Design the springy piece that holds a feather teaser above a toy car's roof. Take the centre of its seat on the roof as datum. The seat is a roughly round flat, about 7 mm across, that slopes 38° down to the rear. From it an upright keyed socket, 5.2 mm across the car and 2.8 mm along it with round ends, goes 6.2 mm down and opens into the hollow body. Those are its sizes at the lower end; its walls open upward by 0.6° a side. The teaser weighs up to 4 g and has an open hook with a 3.8 mm eye, which must swing freely at least 25 mm above the seat. A cat may pull with 20 N along the piece or bend it 40° any way, and it must spring back. The owner fits it by hand, without tools. 200,000 a year.

Bending 40° and springing back calls for an elastomer, and a 20 N pull for a stiff one: TPU of Shore D 70, injection moulded in one piece.

The plug fills the keyed socket, so the tail can't twist. Below the socket it has a barb 0.6 mm deep at each end, with a long lead-in and a nearly square back. A 2 mm slit lets the two halves close by the 1.2 mm that the barbs need. How much pull the barb holds is to be tested.

A flared foot spreads bending into the seat. Above it the stem leans back 22° and tapers from about 3.1 to 2.4 mm, where 20 N gives 4.4 MPa.

The ring's wire is 2.6 mm, which leaves the hook's eye 1.2 mm of play. The hook can slide round it, from 28 to 42 mm above the seat. The ring is the most stressed part: 0.318 × 20 × 8.8 = 56 N mm, or 32 MPa, and it gives by stretching to an oval.

The part in CadQuery (millimetres):

```python
"""Tail. Drawn along z from its root; the plug is upright in the car."""

import math
import cadquery as cq

least_draft = 0.6
roof = 25.4
tail_x, tail_z, tail_lean, foot_slope, foot_d = 15.8, 19.8, 22, 38, 7.4
stem_d, ring_reach, ring_r, ring_wire = 2.9, 38, 8.8, 2.6
plug_w, plug_t, socket_end = 5.2, 2.8, 13.6
bead, bead_back, bead_land, bead_l = 0.6, 0.2, 0.3, 2       # the barb's depth, the drop of its back, its land and its whole length; its hold is to be tested
slit_w, slit_top = 2, -1.5
tail_root = cq.Location((tail_x, 0, tail_z), (0, tail_lean, 0))


def post(x, y, root, tip, d, taper=least_draft):
    """A boss or pin along z from root to tip; it is d across at the tip and widens toward the root."""
    length = tip - root
    root_r = d / 2 + length * math.tan(math.radians(taper))
    return cq.Workplane(obj=cq.Solid.makeCone(root_r, d / 2, length, cq.Vector(x, y, root)))


def loft(sections, ruled=False):
    return cq.Workplane(obj=cq.Solid.makeLoft(sections, ruled))


foot_plane = cq.Plane(cq.Location((tail_x, 0, tail_z), (0, foot_slope, 0)))

flare = [(0, foot_d), (0.7, foot_d - 0.4), (1.4, 5.6), (2.2, 4.3), (3.2, 3.5), (4.5, stem_d + 0.2)]  # height, diameter

# keyed, with a barb under the socket
above_foot = cq.Workplane(foot_plane).workplane(offset=0.2).rect(4 * foot_d, 4 * foot_d).extrude(roof)
barb = loft(
    [
        cq.Workplane("XY", origin=(tail_x, 0, socket_end - drop)).slot2D(length, width, 90).val()
        for drop, length, width in (
            (0, plug_w, plug_t),
            (bead_back, plug_w + 2 * bead, plug_t),
            (bead_back + bead_land, plug_w + 2 * bead, plug_t),
            (bead_l, plug_w - 0.4, plug_t - 0.4),
        )
    ],
    ruled=True,
)
plug = (
    cq.Workplane("XY", origin=(tail_x, 0, socket_end))
    .slot2D(plug_w, plug_t, 90)
    .extrude(roof - socket_end, taper=-least_draft)
    .cut(above_foot)
    .union(barb)
)

foot = loft(
    [
        cq.Workplane(
            cq.Plane(cq.Location((0, 0, height), (0, (foot_slope - tail_lean) * (1 - (height / flare[-1][0]) ** 2), 0)))
        ).circle(d / 2).val()
        for height, d in flare
    ]
)
stem = post(0, 0, flare[-1][0] - 0.5, ring_reach - ring_r, stem_d - 0.5, 0.75)
# the stem blends into the ring
blend = loft(
    [
        cq.Workplane("XY", origin=(0, 0, ring_reach - ring_r - drop))
        .ellipse(ring_wire / 2 - 0.35 * (drop < 1) - 0.1, width / 2 - 0.1)
        .val()
        for drop, width in ((3.2, 2.6), (2, 3), (1.2, 3.9), (0.3, 6))
    ]
)
ring = cq.Workplane(
    obj=cq.Solid.makeTorus(ring_r, ring_wire / 2, cq.Vector(0, 0, ring_reach), cq.Vector(1, 0, 0))
)
# the slit lets the barb through
slit = cq.Workplane("XY", origin=(0, 0, slit_top)).rect(2 * foot_d, slit_w).extrude(-2 * foot_d)

tail = (
    foot.union(stem)
    .union(blend)
    .union(ring)
    .union(cq.Workplane(obj=plug.val().moved(tail_root.inverse)))
    .cut(slit)
)

result = tail
```
